This is the weather cover on top of a machine cabin measuring 1,670 by 1,450 mm over its frame. The frame's upper edge is 60 mm square tube with 6 mm corner radii, and the cover lies on it. At each corner a lifting eye stands on a pad 80 mm long and 50 mm deep, set 5 mm in from both outer faces. A turning hose reel comes within 10 mm of the frame's top plane near the middle. The cover must come off for service of the reel. It sees rain and sun, but nobody stands on it and snow is cleared. We make 40 cabins a year.

One flat sheet of 2 mm DC01, cut by laser and powder coated, covers the cabin without a seam. It is 1,658 × 1,438 mm, so its edge lies 6 mm inside the frame, where the tube's corner radius ends and the flat begins.

Each corner is notched to 92 × 62 mm from the frame's corner, which leaves 7 mm round the eye's pad. On the tubes alone, the notches would let rain in: they reach 2 mm past the 60 mm tube at front and rear, which would open a slot of about 30 × 2 mm at each corner. The frame's designer is therefore asked for a steel tab 50 × 20 × 6 mm, welded into each inner corner of the frame, its long side against the front or rear tube and its top flush with the frame's. The sheet's edge laps 18 mm onto it. Until the frame has these tabs, the slots stay open and rain gets in. The weld must fill the grooves that the tubes' corner radii leave along the tab, or rain would run through them, and it is ground flush where the sheet lies. Twelve 7 mm holes take M6 screws along the middle of the tubes. The frame is pilot-drilled through them after welding, so they always match.

The cover weighs 41 kg, and two people lift it off. Its sag is the weak point. Treated as a plate held at its edges over 1,330 × 1,550 mm, the sheet alone would hang about 5 mm, half the gap to the reel. A stiffening rib underneath would have to stay clear of the reel.

The sun would make it worse. With its screws tight, a plain sheet 20 °C warmer than the frame is 0.37 mm too long over 1,550 mm and bows about 15 mm. That is 5 mm more than the gap, so the reel would rub on it. So two steel angles 30 × 30 × 3 mm, 1,430 mm long, stiffen it on top, where the reel can't reach them. They are stitch-welded on before coating, from front to back, at one third and two thirds of the width, and their ends bear on the front and rear tubes. No powder gets under the angles, so after coating their seams are closed with sealant all round, or rain would creep in and rust them. Between them the bow falls to about 5 mm. The angles themselves sag about 1 mm, which leaves about 4 mm of the 10 mm gap. That has to be measured on the first cabin, with the sun on the cover.

The model, in build123d, leaves out the corner tabs, which belong to the frame:

```python
"""Roof.

Seen from the front, x = 0 lies 555 mm inside the frame's right outer face; y = 0 is its front face and z = 0 its top plane.
SEAM is the middle of the frame's depth.
"""

from build123d import *

SIDES = (-1, 1)
CABIN_W = 1670
CABIN_D = 1450
RIGHT = 555
LEFT, MIDDLE, SEAM = RIGHT - CABIN_W, RIGHT - CABIN_W / 2, CABIN_D / 2
TUBE = 60
HALF = TUBE / 2
PANEL_T = 2
PANEL_INSET = 6
PANEL_HOLE = 7
LONG_SCREWS, ROOF_SCREWS = (-520, 0, 520), (-400, 0, 400)
ROOF_NOTCH = (92, 62)
ROOF_ANGLE = (30, 3, 1430)  # leg, thickness and length; two of them keep the sun-warmed sheet off the reel


def corners(w, h):
    return [(a * w / 2, b * h / 2) for a in SIDES for b in SIDES]


CUT = Mode.SUBTRACT


def holes(d, points, z0, z1):
    with Locations(*[(x, y, min(z0, z1)) for x, y in points]):
        Cylinder(d / 2, abs(z1 - z0), align=(Align.CENTER, Align.CENTER, Align.MIN), mode=CUT)


def prism(w, h, r, z0, z1, centre=(0, 0), mode=Mode.ADD):
    with BuildSketch(Plane.XY.offset(z0)) as section:
        with Locations(centre):
            RectangleRounded(w, h, r)
    extrude(section.sketch, z1 - z0, mode=mode)


def panel(u, v, screws, t=PANEL_T, hole=PANEL_HOLE):
    """A flat sheet between the limits u and v, with its screw holes."""
    with BuildPart() as sheet:
        prism(u[1] - u[0], v[1] - v[0], 3, 0, t, (sum(u) / 2, sum(v) / 2))
        if screws:
            holes(hole, screws, 0, t)
    return sheet.part


POSTS_X = (LEFT + HALF, RIGHT - HALF)
TOP_SCREWS = [(MIDDLE + p, y) for p in LONG_SCREWS for y in (HALF, CABIN_D - HALF)] + [(x, SEAM + p) for x in POSTS_X for p in ROOF_SCREWS]
ACROSS = (LEFT + PANEL_INSET, RIGHT - PANEL_INSET)
ALONG = (PANEL_INSET, CABIN_D - PANEL_INSET)

with BuildPart() as roof:
    add(panel(ACROSS, ALONG, TOP_SCREWS))
    for x, y in corners(CABIN_W, CABIN_D):  # room for the lifting eyes
        prism(2 * ROOF_NOTCH[0], 2 * ROOF_NOTCH[1], 5, 0, PANEL_T, (MIDDLE + x, SEAM + y), CUT)
    leg, t, length = ROOF_ANGLE
    with Locations(*[(MIDDLE + s * (CABIN_W - 2 * TUBE) / 6, SEAM, PANEL_T) for s in SIDES]):  # at the thirds of the opening
        Box(leg, length, t, align=(Align.MIN, Align.CENTER, Align.MIN))
        Box(t, length, leg, align=(Align.MIN, Align.CENTER, Align.MIN))

result = roof.part
```
